Fine dust must stay out of a duct robot's hull, where its electronics sit. The hull has two like openings, one closed by the deck and one by a removable floor, and each needs a seal.

1. The opening is 140 by 288 mm between upright walls, with square corners.
2. A flat seat at least 5 mm wide runs round its inside. On each long side, 5 mm from each end wall, a slit 0.5 mm wide breaks it; one edge of the slit is rounded, so up to 2 mm of the seat's surface is missing there.
3. The cover plate measures 139.2 by 287.2 mm. It comes to rest on other parts with 1 mm left between plate and seat.
4. No screws pass through the seat; those that hold the covers are at least 20 mm inside it.
5. The floor comes off for service and goes back on with the same seal.
6. Dry air up to 40 °C.
7. 120 seals a year.

The cover stops 1 mm from its seat whatever the screws do, so the seal must fill that gap with a light and known squeeze. I choose closed-cell EPDM foam 1.5 mm thick, which is pressed by a third. It needs little force, which matters because the screws sit well inside the edge, and dust can't pass through closed cells.

It is one ring, so there are no joints to leak. The outside measures 140.4 by 288.4 mm, 0.2 mm over the opening on each side. Its edge therefore bears on the walls and also closes the 0.4 mm slit round the plate from inside. At the seat's four breaks that edge is all that stops the dust, and a ring cut 0.2 mm short on a side would no longer touch the wall. The breaks must therefore be filled flush with neutral-cure silicone, which sets before the seal is laid. The inside is 130 by 278 mm, which leaves a band 5.2 mm wide on the seat. The inner corners have a radius of 4 mm, so the ring is broader there and less likely to tear when the floor comes off.

A laser cuts it from sheet, without a knife tool to pay for. The sheet must be free of chlorine: neoprene or PVC foam gives off hydrogen chloride under the laser.

The part in FreeCAD (millimetres):

```python
"""Hull gasket. One under the deck and one on the floor; cut oversize, so that its edge bears on the opening's walls."""

import FreeCAD as App
import Part
from FreeCAD import Vector

GAP = 0.2  # the ring's oversize on each side of the opening
WHEELBASE = 288
BODY_HALF = 70
GASKET_T = 1.5
LEDGE = 5  # the seat's least width; the ring is wider by GAP


def centred_box(length, width, height):
    return Part.makeBox(length, width, height, Vector(-length / 2, -width / 2, 0))


gasket = centred_box(2 * (BODY_HALF + GAP), WHEELBASE + 2 * GAP, GASKET_T)
opening = centred_box(2 * (BODY_HALF - LEDGE), WHEELBASE - 2 * LEDGE, GASKET_T)
corners = [e for e in opening.Edges if abs(e.CenterOfMass.z - GASKET_T / 2) < 1e-6]
opening = opening.makeFillet(4, corners)

result = gasket.cut(opening)
Part.show(result)
```
